Below the door of a grinding machine the operator turns a handwheel to bring the wheel into mesh, and this scale shows how far. One turn is 100 steps of 0.001 mm, to be read at a glance next to the box that the shaft comes out of.

The shaft is 20 mm thick up to a shoulder 0.3 mm in front of the box's face. From there it is a 13.95 mm square. The handwheel, 176 mm in diameter with a 44 mm boss, sits on the same square and starts 38 mm from the box; a screw at the shaft's end clamps everything back to the shoulder. Hands are oily, and the torque is a few newton metres. Sixty a year.

I make it the same 176 mm as the handwheel, so the two read as one knob and the marks get room: π × 176 / 100 = 5.5 mm from one to the next.

A 44 mm hub rests on the shaft's shoulder and holds the rim 5 mm off the box, so it can't rub. The marks start at the rim's edge nearest the box. They are 6 mm long, and every tenth is 9.5. Each is plunged with a 2 mm cutter, 0.25 mm deep, so it lasts when paint or print would wear off under oily fingers.

Marks alone give no value: the ten long ones look alike, so each could mean any of ten readings, 0.01 mm apart. That's why each has its figure, 0 to 90, 5 mm high and upright for an operator who looks down on the rim with the box beyond it. Seen from the front, feeding in turns the wheel anticlockwise, so the figures rise clockwise and the reading grows. They are cut in straight strokes with a 0.6 mm cutter, 0.25 mm deep in the middle and 0.2 mm at the ends, where the rim curves away.

The figures also need a line to be read against, and that belongs to the box; without it they tell nothing. I ask the box's designer for one on its face, straight above the shaft, from 90 to 100 mm off its axis, just clear of the rim. It should be 1 mm wide and 0.5 mm deep, so that paint doesn't fill it. I draw the scale with its 0 at the top, under that line.

It is turned from aluminium bar, which won't rust in the hand. The 14 mm square is broached from a 14.5 mm hole, so the broach cuts only the corners. I leave the disc solid; it weighs about 2.2 kg.

CAD program (build123d, mm):

```python
"""Feed dial."""

from build123d import *


class HANDWHEEL:
    d = 176
    width = 40
    rim = 14
    square = 14
    pilot = 14.5
    shaft = 20
    hub = 44
    stand = 8
    hub_l = 32
    web = 10
    edge = 4


class DIAL_TICK:
    d = 2
    deep = 0.25
    short = 6
    long = 9.5


class DIAL_FIGURE:  # sizes of each digit
    height = 5
    width = 2.6
    stroke = 0.6
    pitch = 3.6  # from one digit to the next
    z = 19  # the middle of its height


DIAL_Z = (5, 38)
DIAL_TICKS = 100
DIGITS = ("01540", "15", "453201", "4532310", "42351", "542310", "540132", "451", "2354013", "015423")  # the cutter's way past six points: 0 and 1 at the foot, 4 and 5 at the top
WAYS = {"+x": (1, 0, 0), "-x": (-1, 0, 0), "+y": (0, 1, 0), "-y": (0, -1, 0), "+z": (0, 0, 1), "-z": (0, 0, -1)}


def onward(start, length):
    return tuple(sorted((start, start + length)))


def circle(d, count, z, start=0):
    return [(*polar(d / 2, start + k * 360 / count), z) for k in range(count)]


ADD = Mode.ADD
CUT = Mode.SUBTRACT


def cross_plane(axis, at):
    """The sketch plane across an axis. Its coordinates are (y, z), (x, z) or (x, y)."""
    return {"x": Plane.YZ.offset(at), "y": Plane.XZ.offset(-at), "z": Plane.XY.offset(at)}[axis]


def push(sketch, axis, span, mode=ADD):
    extrude(sketch.sketch, span[1] - span[0], dir=WAYS["+" + axis], mode=mode)


def pads(axis, span, size, centres, mode=ADD, radius=0):
    """Like rectangles, extruded along an axis."""
    with BuildSketch(cross_plane(axis, span[0])) as sketch:
        with Locations(*centres):
            RectangleRounded(*size, radius) if radius else Rectangle(*size)
    push(sketch, axis, span, mode)


def rounds(axis, span, d, centres=((0, 0),), mode=ADD):
    with BuildSketch(cross_plane(axis, span[0])) as sketch:
        with Locations(*[c[:2] for c in centres]):
            Circle(d / 2)
    push(sketch, axis, span, mode)


def bore(axis, span, d, centres=((0, 0),)):
    rounds(axis, span, d, centres, CUT)


def turned(outline, mode=ADD, lead=0):
    """Revolves an outline of (diameter, z) about z; lead is the chamfer of its outer corners."""
    points = [Vector(d / 2, z) for d, z in outline]
    around = list(zip([points[-1], *points], points, [*points[1:], points[0]]))
    sense = sum(a.cross(b).Z for a, b, c in around)
    outer = [b for a, b, c in around if b.X and (b - a).cross(c - b).Z * sense > 0 and min((b - a).length, (c - b).length) > 2 * lead]
    with BuildSketch(Plane.XZ) as sketch:
        Polygon(*points, align=None)
        if lead:
            chamfer([sketch.vertices().sort_by_distance(corner)[0] for corner in outer], lead)
    revolve(sketch.sketch, Axis.Z, mode=mode)


def stepped(start, *steps, hole=0, mode=ADD, lead=0):
    """A shaft along z from start; each step is (diameter, z where it ends)."""
    outline = [(hole, start)]
    for d, end in steps:
        outline += [(d, outline[-1][1]), (d, end)]
    turned([*outline, (hole, outline[-1][1])], mode, lead)


def square_hole(span):
    pads("z", span, (HANDWHEEL.square,) * 2, [(0, 0)], CUT)
    bore("z", span, HANDWHEEL.pilot)


def dial_ticks(length):
    """The centres of the round grooves of this length; every tenth is long."""
    count = DIAL_TICKS // 10 if length == DIAL_TICK.long else DIAL_TICKS
    return circle(HANDWHEEL.d + DIAL_TICK.d - 2 * DIAL_TICK.deep, count, DIAL_Z[0], 90)  # from the top, where the box is to have its line


def dial_figure(number):
    """Engraves a number at its long mark, with its top toward the box. Feeding in turns the dial anticlockwise, so the numbers rise clockwise."""
    f, angle, text = DIAL_FIGURE, 90 - number * 360 / DIAL_TICKS, str(number)
    outward, along = (*polar(1, angle), 0), (*polar(1, angle - 90), 0)
    with BuildSketch(Plane((*polar(HANDWHEEL.d / 2 - DIAL_TICK.deep, angle), f.z), along, outward)) as sketch:
        for k, digit in enumerate(text):
            middle = (k - (len(text) - 1) / 2) * f.pitch
            points = [(middle + (int(n) % 2 - 0.5) * (f.width - f.stroke), (int(n) // 2 - 1) * (f.height - f.stroke) / 2) for n in DIGITS[int(digit)]]
            for (u0, v0), (u1, v1) in zip(points, points[1:]):
                with Locations(((u0 + u1) / 2, (v0 + v1) / 2)):
                    Rectangle(abs(u1 - u0) + f.stroke, abs(v1 - v0) + f.stroke)
    extrude(sketch.sketch, 2 * DIAL_TICK.deep, dir=outward, mode=CUT)


with BuildPart() as dial:
    stepped(0.3, (HANDWHEEL.hub, DIAL_Z[0]), (HANDWHEEL.d, DIAL_Z[1]))
    chamfer(dial.edges().group_by(Axis.Z)[-1], 2)
    square_hole((0, DIAL_Z[1]))
    for length in (DIAL_TICK.short, DIAL_TICK.long):
        bore("z", onward(DIAL_Z[0], length), DIAL_TICK.d, dial_ticks(length))
    for number in range(0, DIAL_TICKS, 10):
        dial_figure(number)

result = dial.part
```
